- Job: the bumper low on the nose of a pool cleaner, between its tracks. It meets ladder rails and step edges at 0.19 m/s, with an 11.5 kg robot behind it.
- Datum, mm: x forward from the front axle, y from the mid-plane, z up from the treads.
- It fills an opening in the nose: 149 wide at z 139, 193 wide at z 79, open below. The nose's skin is 3 thick; its outer face peaks at x 51, z 130, with a radius of 560 both ways.
- It is held from the tub's front wall, which stands at x 11 and is 3 thick, by two screws at y ±52, z 105, driven forward from inside.
- A brush turns below: radius 40.5 about x 17.4, z 39.
- Sun, chlorine and salt water. 30,000 a year.

A piece that takes the knocks should stand in front of the skin round it, so its face is 7 mm proud of the nose and follows the same curve. ASA keeps its colour and toughness in the sun, and injection moulding gives the curved, fluted face in one shot.

The wall is 3.4 mm. Seven upright flutes, 6 mm wide and 1.9 mm deep, pattern the face. Straight sides would drag in the mould, so they lean 3 degrees, which narrows each flute's floor to 5.8 mm. The front edge has a 2 mm chamfer, and the lower edge is bevelled. The rim runs 4 mm back from the nose's surface, past the 3 mm skin. The seam is 0.5 mm at x 35, where the outline has its full size. From there the sides lean in by 1 degree for the mould, which leaves a seam of 0.6 to 0.8 mm at the nose's surface. At 4 degrees it would be 1.0 mm wide low on the sides and 1.6 mm at the middle of the top, and a slit would show.

Two long bosses run from the face back to the tub's wall and carry a knock straight into it. Their first stretch is bored clear, so a 19 mm screw bites only in its last 11 mm and pulls the boss tight against the wall.

The part in FreeCAD (millimetres):

```python
"""Ribbed insert. The fluted bumper under the front panel."""

from math import radians, sqrt, tan
import FreeCAD as App
import Part
from FreeCAD import Vector

X, Y, Z = Vector(1, 0, 0), Vector(0, 1, 0), Vector(0, 0, 1)
SIDES = (1, -1)  # left, right
WALL = 3.0
DRAFT = 1.0
RIB_DRAFT = 0.6
ROOT = 0.8
SCREW = dict(pilot=3.2, clear=4.4, boss=8.0)  # thread-forming pan heads, A4
NOSE_APEX, NOSE_R = (51, 0, 130), 560
INSERT_OUTLINE, INSERT_PROUD, INSERT_CHIN = [(96, 79, 4), (74, 139, 9)], 7, (56, 87)  # the bevel of its lower edge begins at the chin
FLUTES, FLUTE_PITCH, FLUTE_W, FLUTE_Z, FLUTE_DRAFT = 7, 21, 6, (89, 127), 3  # the width is at the face
FLOOR_Z = 16
RIM_Z = 250
TUB_FRONT, TUB_Y = 9.5, 147  # at the floor


def slope(degrees_):
    return tan(radians(degrees_))


def front_plane(x):
    """Sketches on it are drawn in (y, z); its normal is +x."""
    return App.Placement(Vector(x, 0, 0), App.Rotation(Y, Z, X, "ZXY"))


def outline(corners, grow=0.0):
    """A face from convex corners (u, v, radius), counterclockwise, with all sides moved out by grow."""
    points = [Vector(u, v, 0) for u, v, _ in corners]
    ends = []
    for i, corner in enumerate(corners):
        a = (points[i] - points[i - 1]).normalize()
        b = (points[(i + 1) % len(points)] - points[i]).normalize()
        out = (a + b).cross(Z) * (1 / (1 + a.dot(b)))
        point = points[i] + out * grow
        r = corner[2] + grow
        run = r * a.cross(b).Length / (1 + a.dot(b))
        ends.append((point - a * run, point - out * r + out * (r / out.Length), point + b * run))
    edges = []
    for (start, middle, end), following in zip(ends, ends[1:] + ends[:1]):
        edges.append(Part.Arc(start, middle, end).toShape())
        edges.append(Part.LineSegment(end, following[0]).toShape())
    return Part.Face(Part.Wire(edges))


def rect(u0, u1, v0, v1, r=0):
    return [(u0, v0, r), (u1, v0, r), (u1, v1, r), (u0, v1, r)]


def mirrored(half):
    """The corners of an outline that is symmetric about u = 0."""
    return [*half, *[(-c[0], *c[1:]) for c in reversed(half)]]


def tapered(x, corners, length, draft=DRAFT, grow=0.0):
    """An extrusion along x that narrows by draft as it leaves its start."""
    wires = []
    for s in (0, length):
        face = outline(corners, grow - s * slope(draft))
        face.Placement = front_plane(x + s)
        wires.append(face.OuterWire)
    return Part.makeLoft(wires, True, True)


def cone(at, axis, d, length, draft=DRAFT):
    """A round post or hole, d across at its foot, that narrows by draft."""
    return Part.makeCone(d / 2, d / 2 - length * slope(draft), length, at, axis)


def bosses(fixes, start, length, size=SCREW):
    """Screw bosses that begin start under each screw's head and thicken toward their root."""
    return [cone(at + way * start, way, size["boss"], length, -RIB_DRAFT) for at, way in fixes]


def pilots(fixes, start, end, size=SCREW):
    """Pilot holes with a lead-in, down to end under each screw's head."""
    r = size["pilot"] / 2
    holes = []
    for at, way in fixes:
        holes.append(Part.makeCone(r + 0.8, r, 0.8, at + way * (start - 0.4), way))
        holes.append(Part.makeCone(r, r - (end - start) * slope(RIB_DRAFT), end - start - 0.4, at + way * (start + 0.4), way))
    return holes


def nose(inset, span=(-100, 260), angle=80, depth=520):
    """All that lies under the nose's face, moved in by inset."""
    apex = Vector(*NOSE_APEX)
    centre = apex - X * NOSE_R
    low, high = [centre + Vector(sqrt((NOSE_R - inset) ** 2 - u * u), 0, u) for u in span]
    arc = Part.Arc(low, apex - X * inset, high).toShape()
    rest = Part.makePolygon([high, apex + Vector(-depth, 0, span[1]), apex + Vector(-depth, 0, span[0]), low])
    profile = Part.Face(Part.Wire([arc, *rest.Edges]))
    return profile.rotated(centre, Z, -angle).revolve(centre, Z, 2 * angle)


def nose_x(y, z, inset=0.0):
    return NOSE_APEX[0] - NOSE_R + sqrt((NOSE_R - inset) ** 2 - y * y - (z - NOSE_APEX[2]) ** 2)


def tub_front(z, inset=0.0):
    return TUB_FRONT + (z - FLOOR_Z) * slope(DRAFT) - inset


def tub_form():
    """The tub behind its drafted front wall, as far as the bosses meet it."""
    corners = [(0, FLOOR_Z), (tub_front(FLOOR_Z), FLOOR_Z), (tub_front(RIM_Z), RIM_Z), (0, RIM_Z), (0, FLOOR_Z)]
    profile = Part.makePolygon([Vector(x, -TUB_Y, z) for x, z in corners])
    return Part.Face(profile).extrude(Y * (2 * TUB_Y))


SEAT = WALL + 0.025  # a head on a drafted wall bears with its edge first


def in_front(points):
    return [(Vector(tub_front(z, SEAT), s * y, z), X) for y, z in points for s in SIDES]


INSERT_FIXES = in_front([(52, 105)])

back = NOSE_APEX[0] - 16


def skin(inset, corners):
    return tapered(back, corners, 30, DRAFT, -inset).common(nose(inset - INSERT_PROUD))  # more draft would open the seam


def face_edges(shape):
    """The edges around the spherical face."""
    return [f for f in shape.Faces if isinstance(f.Surface, Part.Sphere)][0].Edges


def chin(inset):
    block = Part.makeBox(300, 300, 40, Vector(-150, -150, -inset))
    block.Placement = App.Placement(Vector(INSERT_CHIN[0], 0, INSERT_CHIN[1]), App.Rotation(Z, Vector(0.6, 0, -0.8)))
    return block


hollow = skin(3.4, [(y, z, max(r, 5.5)) for y, z, r in mirrored(INSERT_OUTLINE)])
hollow = hollow.makeFillet(ROOT, face_edges(hollow))

bumper = skin(0, mirrored(INSERT_OUTLINE))
bumper = bumper.makeChamfer(2, face_edges(bumper))
bumper = bumper.cut(nose(WALL + 1)).cut(chin(0)).cut(hollow.cut(chin(3.2)))

# Each flute widens outward by its draft, and has its full width where it meets the face
for k in range(FLUTES):
    y = FLUTE_PITCH * (k - (FLUTES - 1) / 2)
    flute = rect(y - FLUTE_W / 2, y + FLUTE_W / 2, *FLUTE_Z, 2.5)
    reach = nose_x(y, sum(FLUTE_Z) / 2, -INSERT_PROUD) - back
    cutter = tapered(back, flute, 30, -FLUTE_DRAFT, -reach * slope(FLUTE_DRAFT))
    bumper = bumper.cut(cutter.cut(nose(1.9 - INSERT_PROUD)))

for boss in bosses(INSERT_FIXES, WALL - 0.2, 55):
    bumper = bumper.fuse(boss.common(nose(2.6 - INSERT_PROUD)).cut(tub_form()))
bumper = bumper.removeSplitter()

for hole in pilots(INSERT_FIXES, WALL + 5, 43) + [cone(at, way, SCREW["clear"] + 0.4, WALL + 5, RIB_DRAFT) for at, way in INSERT_FIXES]:
    bumper = bumper.cut(hole)

result = bumper.removeSplitter()
Part.show(result)
```
